This part closes a handlebar clamp on a motorcycle lever bracket. The bar is 22.2 mm in diameter, and the joint plane runs through its axis. The bracket has two M6 threads, 15 mm above and below that axis and 10 mm long from the joint plane, open at the far end, in bosses about 11.6 mm across. The bolts are M6 × 22 with 10.4 mm flanges and must engage by at least 9 mm.

The fitter tightens the upper bolt first, until metal meets metal, then the lower one, which does the squeezing. Between 0.5 and 2 mm of gap must remain there. At 9 Nm each bolt pulls 7.5 kN. The clamp may cover 30 mm of bar at most, and it lives in mud and takes falls. 20,000 a year; keep machining to a minimum.

Die casting in A380 along the bolts' direction leaves only the two bolt holes to drill, to 6.4 mm. The bar seat comes out of the die.

The strap is 3.6 mm thick and 24 mm wide. A bolt's 7.5 kN pulls 15 mm from the bar's axis, but the strap's middle lies at 12.9 mm, so the strap carries 7,500 × 15 / 12.9 = 8,720 N. That gives 8,720 / (3.6 × 24) = 101 MPa, about 63% of the alloy's yield of 160 MPa. It counts on the bar to back the strap: free of the bar, the 2.1 mm offset would add 7,500 × 2.1 / (24 × 3.6² / 6) = 304 MPa of bending, far past yield. On the bar, the strap can bend only until its seat fits. A seat 0.1 mm too wide in diameter adds 71,000 × 1.8 × (1 / 12.9 − 1 / 12.95) = 38 MPa, 139 MPa in all; one much wider lets the strap's skin yield as it beds down. A raised rim stiffens each end. The upper boss reaches the joint plane and closes on the bracket; everything else stops 1 mm short, which is the squeezing gap.

The bolts' flanges seat 11.5 mm from the joint plane, so 10.5 mm of bolt enters the bracket. The bosses carry draft and run into the strap with 2.5 mm radii, because a sharp corner there would gather the stress. I still expect some bedding in at the blend and under the flanges, so 9 Nm is the ceiling.

The model, in CadQuery:

```python
"""Clamp cap."""

from math import hypot
import cadquery as cq

CAST_DRAFT = 1.5
M6_CLEAR = 6.4
BAR_D = 22.2  # 7/8 inch handlebar
CLAMP_W = 24
RIM_R = 15.5
STRAP_R = 14.7
CLAMP_GAP = 1
BOLT_Z = 15
BOSS_R = 5.8
CAP_BOSS_L = 11.5
BOSS_BLEND = 2.5


def below(y):
    """A block that fills the cap's side of the plane at y."""
    return cq.Workplane("XZ", origin=(0, y, 0)).rect(60, 60).extrude(30)


def on_strap(edge):
    """Whether an edge is one where a boss meets the strap."""
    p = edge.positionAt(0.5)
    return abs(hypot(p.y, p.z) - STRAP_R) < 0.01 and abs(p.x) < 7 and p.y < 1.9


def cap_casting():
    """Its origin lies on the handlebar's axis, which is x; the bolts come from -y."""
    w = CLAMP_W / 2
    # The bosses blend into the strap all round
    strap = cq.Workplane("YZ", origin=(1 - w, 0, 0)).circle(STRAP_R).extrude(CLAMP_W - 2)
    boss_d = 2 * BOSS_R + 0.4
    bosses = (
        cq.Workplane("XZ", origin=(0, 5, 0))
        .slot2D(2 * BOLT_Z + boss_d, boss_d, 90)
        .extrude(CAP_BOSS_L + 5, taper=CAST_DRAFT)
    )
    cap = strap.union(bosses).intersect(below(2))
    cap = cap.edges().filter(on_strap).fillet(BOSS_BLEND)

    # A raised rim at each end
    profile = (
        cq.Sketch()
        .polygon([
            (w, 0),
            (w, BAR_D / 2),
            (w - 0.5, RIM_R),
            (w - 4, RIM_R),
            (w - 6, STRAP_R - 0.1),
            (w - 8, STRAP_R - 0.3),
            (w - 8, 0),
            (w, 0),
        ])
        .vertices(cq.NearestToPointSelector((w - 0.5, RIM_R, 0)))
        .fillet(2)
        .reset()
        .vertices(cq.NearestToPointSelector((w - 4, RIM_R, 0)))
        .fillet(3)
        .reset()
        .vertices(cq.NearestToPointSelector((w - 6, STRAP_R - 0.1, 0)))
        .fillet(5)
        .reset()
    )
    rim = cq.Workplane("XY").placeSketch(profile).revolve(360, (0, 0, 0), (1, 0, 0))
    cap = cap.union(rim).union(rim.mirror("YZ")).intersect(below(-CLAMP_GAP))

    # The upper boss closes on the bracket, the lower keeps the gap
    upper = cq.Workplane("XZ").center(0, BOLT_Z).circle(BOSS_R - 0.05).extrude(CLAMP_GAP)
    bar = cq.Workplane("YZ", origin=(-w, 0, 0)).circle(BAR_D / 2).extrude(CLAMP_W)
    return cap.union(upper).cut(bar)


bolt_holes = (
    cq.Workplane("XZ")
    .pushPoints([(0, BOLT_Z), (0, -BOLT_Z)])
    .circle(M6_CLEAR / 2)
    .extrude(2 * CAP_BOSS_L, both=True)
)

result = cap_casting().cut(bolt_holes)
```
